- Presses a laser scanner against its bracket on a robot's wrist, so that it can be released quickly.
- The scanner is a box 116 mm wide, 79 long and 48 high, about 0.6 kg. It lies between this part and a flat bracket. Datum: the middle of the box's rear edge, x forward.
- Three M4 screws join the two: at x −4, 53 mm to each side, just behind the box; and at x 74.5 in the middle, through the box's solid front. The rear two have wing nuts, the front one a hexagon nut.
- The fastest swing, with shoulder, elbow and wrist turning together, adds about 60 N to the weight.
- Must not stick out past the box at the front or sides.
- Dry workshop, 800 a year.

60 N plus 6 N of weight is little for three M4 screws, so the plate only has to spread their force and stay flat. Steel DC01 of 2 mm does that as long as the rear screws are only lightly tightened; it is laser-cut, tumbled and painted.

It is 116 mm wide, like the box. In length it runs from 9 mm behind the box to its front edge, 88 mm in all. The overhang at the back takes the two outer screws, with 5 mm from hole centre to edge.

The holes are 4.5 mm. The front screw passes through the box and so fixes its place; the two rear ones stand just behind it and pull the plate down across the full width.

Nothing lies under the plate at the rear screws, so they bend it over the box's edge, 4 mm away. With 250 N each, that is 1000 N mm on a strip about 12 mm wide: 1000 / (12 × 2² / 6) = 125 MPa, just below the 140 MPa at which the softest DC01 yields. The wing nuts are therefore only nipped with two fingers, to 0.2 N m; the 3 N m usual for an M4 would bend the plate. The front screw clamps on solid metal and takes 1.5 N m. Its 1900 N hold 280 N by friction (0.15) on the bracket alone, four times the load.

The front edge has a notch of 30 × 9 mm to one side of the middle. The four outer corners are rounded to 2 mm, since the plate is handled whenever the scanner is changed. It is flat, with no bends, so the box's own face sets how it lies.

The model, in FreeCAD:

```python
"""Clamp plate.

Drawn in the frame of the robot's wrist: -x is forward, and the box's rear edge lies at x = -85. The face at z = 0 lies on the box.
"""

import FreeCAD as App
import Part
from FreeCAD import Vector

CLEAR = {2: 2.2, 3: 3.4, 4: 4.5, 5: 5.5, 6: 6.6, 8: 9.0, 10: 11.0}
SCANNER = (116, 48, 67)
SCANNER_AT = (-88, 0, 52)
HEAD_T = 9
SHEET_T = 2
CLAMP_RODS, CLAMP_BOLT = [(-81, -53), (-81, 53)], (SCANNER_AT[0] - SCANNER[2] - HEAD_T / 2, 0)


def pad(point, width, height, radius, rise):
    """A block with round corners that rises from the point along z."""
    x, y, z = point
    block = Part.makeBox(width, height, rise, Vector(x - width / 2, y - height / 2, z))
    corners = [e for e in block.Edges if e.BoundBox.ZLength > rise / 2]
    return block.makeFillet(radius, corners)


def clamp_plate():
    top, end = CLAMP_RODS[0][0] + 5, CLAMP_BOLT[0] - HEAD_T / 2
    plate = pad(((top + end) / 2, 0, 0), top - end, SCANNER[0], 2, SHEET_T)
    cuts = [pad((end, 27, -1), 18, 30, 2, SHEET_T + 2)]
    for x, y in [*CLAMP_RODS, CLAMP_BOLT]:
        cuts.append(Part.makeCylinder(CLEAR[4] / 2, SHEET_T + 2, Vector(x, y, -1)))
    return plate.cut(cuts)


result = clamp_plate()
Part.show(result)
```
